The piston wanted here slides in a 32 mm aluminium bore without touching it, at up to 12 bar from either side. It is 21.8 mm long between its bumpers.

It carries:
- two lip seals, each for a groove 24 mm at the root and 3.7 mm wide;
- a guide band, 29 mm inside and 7.7 mm wide;
- a magnet in two half rings, 28.5 x 22 x 4 mm, for switches outside the barrel.

The rod's neck, 9.96 mm across with a 0.3 mm chamfer at its end, enters 6 mm into the front face and pushes there with up to 3.1 kN (braking, estimated). An M6 screw from behind, tightened to 5 Nm, holds the two together, and no air may pass along the neck. On the rear face a sleeve with a 10.2 mm hole is centred by the piston; its floor ends 3.5 mm from that face and must not carry the screw's clamping. Light weight helps the end brake. 50,000 a year.

Aluminium 6061-T6 is light and lets the magnet's field through. The piston is turned from bar, with all grooves and the rod's seat cut in one chucking so that they run true.

At 31.2 mm it leaves 0.4 mm to the bore all round. The guide band sits in the middle, and the magnet halves lie in a deeper groove beneath it, so the band keeps them in. A lip seal sits on each side, with 1.5 mm of metal between its groove and the band's.

The rod's seat is 10 mm across and 6 mm deep, with a groove for a 9.5 x 1.5 mm O-ring round the neck. Its floor takes the push: 3.1 kN plus about 4.2 kN of clamping on 37 mm² is about 200 MPa, which the alloy bears.

Behind, a 9.96 mm hub, 3.5 mm long, centres the sleeve and takes the screw's clamping itself.

CAD program (CadQuery, mm):

```python
"""Piston; z = 0 in the middle of its length between the bumpers, the front face and the rod toward +Z."""

import cadquery as cq

BORE = 32
STROKE = 25
LENGTH = 94 + STROKE
TRAVEL = STROKE + 0.2  # within the +2 / 0 that ISO 15552 allows on the stroke
COVER_L = 28
SPIGOT_L = 5
SPIGOT_END = COVER_L + SPIGOT_L
GLAND_DEPTH = 1.2
GLAND_W = 2
BREAK = 0.3
BUMPER_H = 3
PISTON_L = LENGTH - TRAVEL - 2 * (SPIGOT_END + BUMPER_H)
PISTON_D, PISTON_HOLE, ROD_SEAT, HUB_L = 31.2, 6.4, 6, 3.5
LIP_ROOT_D, LIP_GROOVE_W, LIP_Z = 24, 3.7, 5.5
GUIDE_ROOT_D = 29
GUIDE_GROOVE_W = 8
MAGNET_BORE = 22
MAGNET_W = 4
MAGNET_PLAY = 0.1
MAGNET_ROOT_D = MAGNET_BORE - 2 * MAGNET_PLAY
NECK_SEAT_D = 10
NECK_D = 9.96


def ring(inner, outer, z, width):
    return cq.Workplane("XY", origin=(0, 0, z)).circle(outer / 2).circle(inner / 2).extrude(width)


face = PISTON_L / 2
piston = (
    cq.Workplane("XY", origin=(0, 0, -face))
    .circle(PISTON_D / 2)
    .extrude(PISTON_L)
    .faces("|Z")
    .edges()
    .chamfer(BREAK)
    .faces("<Z")
    .workplane()
    .circle(NECK_D / 2)
    .extrude(HUB_L)
)
for z in (LIP_Z, -LIP_Z - LIP_GROOVE_W):
    piston = piston.cut(ring(LIP_ROOT_D, BORE, z, LIP_GROOVE_W))
piston = (
    piston.cut(ring(GUIDE_ROOT_D, BORE, -GUIDE_GROOVE_W / 2, GUIDE_GROOVE_W))
    .cut(ring(MAGNET_ROOT_D, BORE, -MAGNET_W / 2 - MAGNET_PLAY, MAGNET_W + 2 * MAGNET_PLAY))
    .faces(">Z")
    .workplane(origin=(0, 0, face))
    .cboreHole(PISTON_HOLE, NECK_SEAT_D, ROD_SEAT)
    .faces(">Z")
    .edges(cq.selectors.RadiusNthSelector(0))
    .chamfer(BREAK)
    .cut(ring(PISTON_HOLE, NECK_SEAT_D + 2 * GLAND_DEPTH, face - (ROD_SEAT + GLAND_W) / 2, GLAND_W))
)

result = piston
```
